Design the bottom of a palletizer's control cabinet. The cabinet is 400 mm deep and 600 wide, weighs about 120 kg with its equipment, and stands on two tubes of the machine's frame.

Positions are from the middle of the door-side edge.

- The walls are 2 mm steel sheet, welded on around the edge.
- The tubes run across the cabinet's width, one from 0 to 150 mm and the other from 290 to 350 mm behind the door-side edge. They have M10 threads at 75 and 320 mm, 240 mm either side of the middle.
- Cables leave downward between the tubes through a bought entry frame. It measures 80 x 280 mm, needs an opening of 60 x 220 and is held by two M5 screws 256 mm apart, driven from inside. Nobody can hold a nut below.
- The hall is dusty; the frame seals the opening.
- 40 cabinets are built a year.

The walls carry the cabinet's weight down to its edges, and the tubes support about half of the floor, so it can be a plain plate. I use 3 mm S235, a little thicker than the walls: it stays flatter under the weld and gives the bolts a firmer seat. The laser cuts the 400 x 600 outline with 4 mm corner radii, the bolt holes and the cable opening in one go.

Four 11 mm holes match the M10 threads in the tubes.

The cable opening is centred 210 mm behind the door-side edge. The entry frame then lies from 170 to 250 mm, clear of the tubes by 20 and 40 mm, and the cables drop freely between them.

For its two screws I press self-clinching M5 nuts into drilled 6.4 mm holes. They stay put, so the screws go in from inside alone.

The part in build123d (millimetres):

```python
"""Cabinet floor."""

from build123d import *

CLEAR = {3: 3.4, 5: 5.5, 6: 6.6, 8: 9, 10: 11, 12: 13.5, 16: 17.5, 20: 22}  # ISO 273 medium
NUT_PILOT = 6.4  # the hole that a self-clinching nut M5 is pressed into
CABINET = (400, 600, 1790)
CABINET_PLATE_T = 3
CABINET_BOLTS = [(x, y) for x in (75, 320) for y in (-240, 240)]
ENTRY_X, ENTRY, ENTRY_SCREWS = 210, (60, 220), (-128, 128)
CUT = Mode.SUBTRACT


def prism(sketch, axis, a, b, mode=Mode.ADD):
    """Extrudes a sketch from a to b along an axis. Its coordinates are (y, z) for X, (x, z) for Y and (x, y) for Z."""
    a, b = sorted((a, b))
    plane = {"X": Plane.YZ.offset(a), "Y": Plane.XZ.offset(-b), "Z": Plane.XY.offset(a)}[axis]
    extrude(plane * sketch, b - a, dir=plane.z_dir, mode=mode)


def pattern(sketch, spots):
    """Copies of a sketch that don't touch each other."""
    return Sketch([(spot if isinstance(spot, Location) else Pos(*spot)) * sketch.face() for spot in spots])


def circles(d, spots=((0, 0),)):
    with BuildSketch(mode=Mode.PRIVATE) as sketch:
        Circle(d / 2)
    return pattern(sketch.sketch, spots)


def oblong(w, h, r=0, spots=((0, 0),)):
    with BuildSketch(mode=Mode.PRIVATE) as sketch:
        RectangleRounded(w, h, r) if r else Rectangle(w, h)
    return pattern(sketch.sketch, spots)


def holes(d, axis, a, b, spots=((0, 0),)):
    prism(circles(d, spots), axis, a, b, CUT)


bolts = CABINET_BOLTS

d, w, _ = CABINET
with BuildPart() as part:
    prism(oblong(d, w, 4, [(d / 2, 0)]), "Z", 0, CABINET_PLATE_T)
    prism(oblong(*ENTRY, 8, [(ENTRY_X, 0)]), "Z", 0, CABINET_PLATE_T, CUT)
    holes(NUT_PILOT, "Z", 0, CABINET_PLATE_T, [(ENTRY_X, y) for y in ENTRY_SCREWS])
    if bolts:
        holes(CLEAR[10], "Z", 0, CABINET_PLATE_T, bolts)

result = part.part
```
